Two upright rails form the fixed outer mast of a driverless stacker. The moving inner mast runs up and down between them on rollers.

Heights from the floor:
- Rollers 109.6 diameter, 31 wide, must be held front and back. Their centres travel from 175 to 2,285.
- A smaller roller at each centre presses sideways on the rail with up to 26 kN, on a hard strip 5 thick that is welded on.
- The chassis leg's top is at 145.
- A pivot with a 24.8 spigot is welded in at 240 and carries the mast.
- The chassis also holds the rail at about 1,000.
- Bending above there: 12.5 kN·m per rail, fore and aft; each roller presses with 18 kN.
- A stiff tie joins the two rails from 1,985 to 2,090.
- Doorways are 2,800 high.
- 120 a year.

The rail must hold a roller front and back and give a third face for side thrust. A rolled channel has all three, so the part is sawn from S355 mast channel and needs only one hole.

The channel is 150 deep with 20 thick flanges, which leaves 110 for the 109.6 roller. It bends with 12.5 kN·m / 177,000 mm³ = 71 MPa at the chassis. The roller presses a flange 28 from the web. Spread at 45 degrees, the load reaches the web over 56 of length: 18 kN × 28 mm / (56 × 20² / 6 mm³) = 135 MPa. Flanges 65 wide cover the roller's full width.

Sideways the channel is weaker, and the two rails and their tie work as a frame. The side roller's 26 kN then bend a rail with about 7 kN·m at the chassis: 7 kN·m / 37,000 mm³ = 190 MPa. With the 71 MPa from fore and aft that is about 260, under the 345 at which S355 of this thickness yields. Without the tie the rail would not hold.

It is 2,355 long, from 5 above the leg to 2,505. That covers the rollers' travel and passes the doorway. A 25 hole in the web, 90 from the foot, takes the pivot's spigot and sets its height for welding.

The model, in CadQuery:

```python
"""Outer rail. Its foot is on z = 0, which is 150 above the floor; OUTER_Z and TRUNNION_Z are heights from the floor."""

import cadquery as cq

TRUNNION_Z = 240
RAIL_W = 150
RAIL_H = 65
RAIL_T = 20
OUTER_Z = (150, 2505)


def rail_section():
    """Channel with its back on x = 0, open toward +x."""
    w, inner = RAIL_W / 2, RAIL_W / 2 - RAIL_T
    return cq.Workplane("XY").polyline(
        [(0, -w), (RAIL_H, -w), (RAIL_H, -inner), (RAIL_T, -inner), (RAIL_T, inner), (RAIL_H, inner), (RAIL_H, w), (0, w)]
    ).close()


trunnion_hole = (
    cq.Workplane("YZ", origin=(0, 0, TRUNNION_Z - OUTER_Z[0]))
    .circle(25 / 2)
    .extrude(RAIL_T)
)

result = rail_section().extrude(OUTER_Z[1] - OUTER_Z[0]).cut(trunnion_hole)
```
